At the rear of a small robot, a 3 mm ABS upper shell is held down to a 3 mm ABS lower shell at two places. This part fills the space between them at each place; 600 a year are needed.

The datum is the axis of an M4 screw where it comes up through the lower shell's inner face.
- That face is flat and square to the screw.
- Straight above, at 27.8, is the underside of the upper shell's ramp. It rises forward at 45 degrees.
- The rear wall's inner face is 17 behind the axis.
- The part stays with the upper shell when that is lifted off, and dealers will do this several times.
- If someone lifts the 20 kg robot by its rear edge, each place may see 50 N of pull.

The shape is a short post with one slanted end, and that is cheapest as a mitred saw cut. ABS bar, 16 x 24 mm, bonds to the ramp with the same adhesive as any ABS joint.

The foot is square and stands on the lower shell. The top is cut at 45 degrees, 27.6 mm high on the screw's axis, which leaves a thin film of glue. The height runs from 19.6 to 35.6 mm. The slanted face gives 24 x 22.6 = 543 mm² of bond, so 50 N is less than 0.1 MPa.

A thread cut in ABS would wear out with repeated service. A hole 5 mm across and 10 deep takes a metal M4 insert, 8 mm long, pressed in hot. Even at the low side there are more than 9 mm of material above the hole. Both places use the same piece.

The part in CadQuery (millimetres):

```python
"""Stern block. Its slanted end is bonded under the upper shell's ramp."""

import math
import cadquery as cq


def cos(degrees):
    return math.cos(math.radians(degrees))


def tan(degrees):
    return math.tan(math.radians(degrees))


SHELL = 3
RAMP_FOOT, RAMP_RISE = 15, 45  # the ramp's foot, at the rear wall's outer face, above the lower shell's underside; the ramp's angle
STERN_BLOCK, STERN_BLOCK_AT = (16, 24), (20, 45)  # from the stern and the middle
INSERT_D, INSERT_L, GLUE = 5, 8, 0.1
STERN_BLOCK_H = RAMP_FOOT - SHELL + STERN_BLOCK_AT[0] * tan(RAMP_RISE) - (SHELL + GLUE) / cos(RAMP_RISE)

length, width = STERN_BLOCK
rise = length / 2 * tan(RAMP_RISE)

block = (
    cq.Workplane("XZ")
    .polyline([
        (-length / 2, 0),
        (length / 2, 0),
        (length / 2, STERN_BLOCK_H + rise),
        (-length / 2, STERN_BLOCK_H - rise),
    ])
    .close()
    .extrude(width / 2, both=True)
)
insert_hole = cq.Workplane("XY").circle(INSERT_D / 2).extrude(INSERT_L + 2)

result = block.cut(insert_hole)
```
